We need a hub that joins a plastic track disc to its ball bearing. Zero is the disc's inboard face, and distances run outboard.

The disc is 20 wide with a 50 bore. Both faces have a pocket 80 across and 5 deep. A steel ring lies in the outboard pocket, with a 50.2 bore and three M5 threads on a 64 circle; hub and ring clamp the disc between them. The bearing is 20 × 42 × 12 and occupies 1.5 to 13.5. A fixed nose of 26 diameter presses on its inner ring from inboard.

The frame passes 4 away from the disc's faces, so nothing may stand out. The outer ring turns under its load, up to 1 kN, and mustn't creep or move sideways. Wet and muddy work, up to 40 °C. 800 a year.

The plastic can't hold a bearing, so this hub gives it a metal seat. I turn it from aluminium 6061-T6, which is light and doesn't rust.

A flange of 79 × 5 fills the inboard pocket. A 49.9 mm sleeve runs through to the far face and also centres the steel ring. Three 5.5 mm holes are countersunk in the flange, because ordinary screw heads would nearly touch the frame.

The bearing is pressed in against a 1.5 mm lip with a 36 mm opening, which touches only the outer ring and lets the 26 mm nose through. A groove of 44.5 × 1.85 on the other side takes a standard circlip; 2.7 mm of wall remains around it.

The seat is bored to between 41.967 and 41.992. A turning outer ring needs a press fit, and aluminium loses some of it in the heat, so the loosest pairings are the weak spot. The smallest ring measures 41.989, which leaves 0.003 mm of play in the widest bore; from 20 to 40 °C the seat outgrows the ring by another 42 × 20 × 0.000011 = 0.009 mm. With 0.012 mm of play that ring would creep, so the press fit alone misses the brief. Every bearing is therefore also bonded in, with a retaining compound rated for gaps of 0.05 mm or more, spread thinly on the clean, degreased seat and kept out of the bearing. It fills the play and cures for a day before the wheel runs. The ring touches the seat over at least 10 mm of its width, so even the whole 1 kN, pulling along the joint, would load the bond with only 1000 / (π × 42 × 10) = 0.76 N/mm²; such compounds hold several times that, on aluminium too.

The part in CadQuery (millimetres):

```python
"""Guide hub. Flush with both faces of its disc"""

import cadquery as cq

BRG_D = 42
BRG_W = 12
ALLOY_PRESS = 0.025                                         # the thin aluminium sleeve passes half of it at most to the raceway, which C3 play allows
GUIDE_SEAT_D = BRG_D - ALLOY_PRESS                          # the bearing is pressed in and bonded with retaining compound, as the loosest pairings have play
LIP_D = 36
CLIP_GROOVE_D = 44.5
CLIP_GROOVE_W = 1.85
LEAD = 0.5                                                  # lead-in chamfers
GUIDE_DISC_W = 20
CAP_D = 79
CAP_HOLE_D = 5.5
SLEEVE_PLAY = 0.1
GUIDE_BORE, GUIDE_FLANGE, GUIDE_LIP = 50, 5, 1.5
GUIDE_PCD = 64
SUNK_HEAD_D = 11.2


def blank_hub(flange, disc_bore, length, seat_d, lip_d, lip):
    """The back of its flange is at z = 0."""
    sleeve = cq.Workplane("XY").circle((disc_bore - SLEEVE_PLAY) / 2).extrude(length)
    return (
        cq.Workplane("XY")
        .circle(CAP_D / 2)
        .extrude(flange)
        .edges(">Z")
        .chamfer(LEAD)
        .union(sleeve)
        .faces(">Z")
        .workplane(origin=(0, 0, length))
        .cboreHole(lip_d, seat_d, length - lip)
        .edges(">Z")
        .chamfer(LEAD)
    )


clip_groove = (
    cq.Workplane("XY", origin=(0, 0, GUIDE_LIP + BRG_W))
    .circle(CLIP_GROOVE_D / 2)
    .extrude(CLIP_GROOVE_W)
)

hub = (
    blank_hub(GUIDE_FLANGE, GUIDE_BORE, GUIDE_DISC_W, GUIDE_SEAT_D, LIP_D, GUIDE_LIP)
    .cut(clip_groove)
    .faces("<Z")
    .workplane(origin=(0, 0, 0))
    .polarArray(GUIDE_PCD / 2, 0, 360, 3)
    .cskHole(CAP_HOLE_D, SUNK_HEAD_D, 90, depth=GUIDE_FLANGE)
)

result = hub
```
